- Job: the fixed foot of a swivelling bench vise. The vise's body turns on it and is clamped to it.
- Datum: bench face z = 0, swivel axis at the centre.
- Bench: flat, with M10 bolts on a 190 mm circle, one at each side and one behind. The front edge lies 72 mm ahead of the centre.
- Body: a flat foot of 158 mm diameter rests at z = 25; its 135.7 mm spigot reaches down to z = 19 and must turn freely.
- Clamp ring, below: 146 mm outside, pulls up against the base at z = 13.5. Above that it is 135 mm across, up to z = 17.
- The body's overhang sweeps round at z = 27, out to a radius of 92 mm.
- Loads: 10.8 kN of clamping from two screws; 5 kN hammer blows from above; 63 N m of twist.
- Dry workshop with filings; 4,000 a year.

The base is a ring that gets squeezed, so grey iron suits it. It is sand cast without a core, turned on both sides, drilled and powder coated, with the turned faces masked so that they stay bare.

The bore is 136 mm, which gives the spigot 0.3 mm of play, with a 0.8 mm lead-in at the top. From below, a 148 mm recess up to z = 13.5 leaves a ledge 11.5 mm thick. The clamp ring bears on 5 mm of its width, and the body's foot presses from straight above, so the ledge is pinched rather than bent.

Three lugs carry the 11 mm bolt holes; the front stays free for the bench's edge. The lugs are 13 mm high. With a washer and an M10 head the bolts end at about 21.4 mm, under the body's overhang at 27 mm. Each lug ends in a 15.5 mm radius, which leaves 10 mm of iron round the hole, and runs into the ring through 18 mm fillets.

The part in CadQuery (millimetres):

```python
"""Base."""

from math import acos, cos, pi, radians, sin
import cadquery as cq

DRAFT = 1.2
STOCK = 2.5
LEAD_IN = 0.8
BASE_D, BASE_FLARE, LUG_R, LUG_TAPER, LUG_BLEND = 162, 4, 15.5, 16, 18
BOLT_CIRCLE, BOLT_HOLE = 190, 11  # bench face: M10 bolts, ISO 273 medium holes
LUG_ANGLES = (90, 180, 270)  # one at each side and one behind, which leaves the front free for the bench's edge
BASE_H, LUG_H, BASE_PARTING = 25, 13, 11
BORE_D, RECESS_D, LEDGE_Z = 136, 148, 13.5


def turn(angle, x, y):
    """The point (x, y) turned about the origin by an angle in degrees."""
    a = radians(angle)
    return x * cos(a) - y * sin(a), x * sin(a) + y * cos(a)


def base_casting():
    """The casting's outside: a disc with tapered lugs, parted just under their top. The opening is cast too, but drawn only as turned, below."""
    wide, top = BASE_D / 2 + BASE_FLARE, BASE_H + STOCK
    taper = radians(LUG_TAPER)
    nx, ny = sin(taper), cos(taper)  # normal of a lug's flank

    # tangent points of one lug on +x: ring to blend, blend to flank, flank to tip
    reach = wide + LUG_BLEND
    swing = pi / 2 - taper - acos((BOLT_CIRCLE / 2 * nx + LUG_R + LUG_BLEND) / reach)
    ring = (wide * cos(swing), wide * sin(swing))
    root = (reach * cos(swing) - LUG_BLEND * nx, reach * sin(swing) - LUG_BLEND * ny)
    tip = (BOLT_CIRCLE / 2 + LUG_R * nx, LUG_R * ny)

    plan = cq.Workplane("XY", origin=(0, 0, BASE_PARTING)).moveTo(*turn(LUG_ANGLES[-1], *ring))
    for angle, middle in zip(LUG_ANGLES, (0, 135, 225)):
        plan = (
            plan.threePointArc(turn(middle, wide, 0), turn(angle, ring[0], -ring[1]))
            .tangentArcPoint(turn(angle, root[0], -root[1]), relative=False)
            .lineTo(*turn(angle, tip[0], -tip[1]))
            .tangentArcPoint(turn(angle, *tip), relative=False)
            .lineTo(*turn(angle, *root))
            .tangentArcPoint(turn(angle, *ring), relative=False)
        )
    plan = plan.close()

    upper = plan.extrude(LUG_H - BASE_PARTING, taper=DRAFT)
    lower = (
        plan.toPending()
        .extrude(BASE_PARTING, combine=False, taper=DRAFT)
        .mirror("XY", (0, 0, BASE_PARTING))
    )
    neck_r = BASE_D / 2 - 0.4 * (BASE_H - BASE_PARTING) / (top - BASE_PARTING)
    neck = cq.Solid.makeCone(BASE_D / 2, neck_r, BASE_H - BASE_PARTING, cq.Vector(0, 0, BASE_PARTING))
    return (
        cq.Workplane(obj=lower.val())
        .union(upper)
        .faces(">Z").edges().fillet(1.5)
        .union(cq.Workplane(obj=neck))
        .edges(cq.selectors.NearestToPointSelector((0, 0, LUG_H)))
        .fillet(2)
    )


result = (
    base_casting()
    .copyWorkplane(cq.Workplane("XY"))
    .circle(RECESS_D / 2)
    .cutBlind(LEDGE_Z)
    .copyWorkplane(cq.Workplane("XY", origin=(0, 0, BASE_H)))
    .cskHole(BORE_D, BORE_D + 2 * LEAD_IN, 90)
    .copyWorkplane(cq.Workplane("XY", origin=(0, 0, BASE_H)))
    .pushPoints([turn(a, BOLT_CIRCLE / 2, 0) for a in LUG_ANGLES])
    .hole(BOLT_HOLE)
)
```
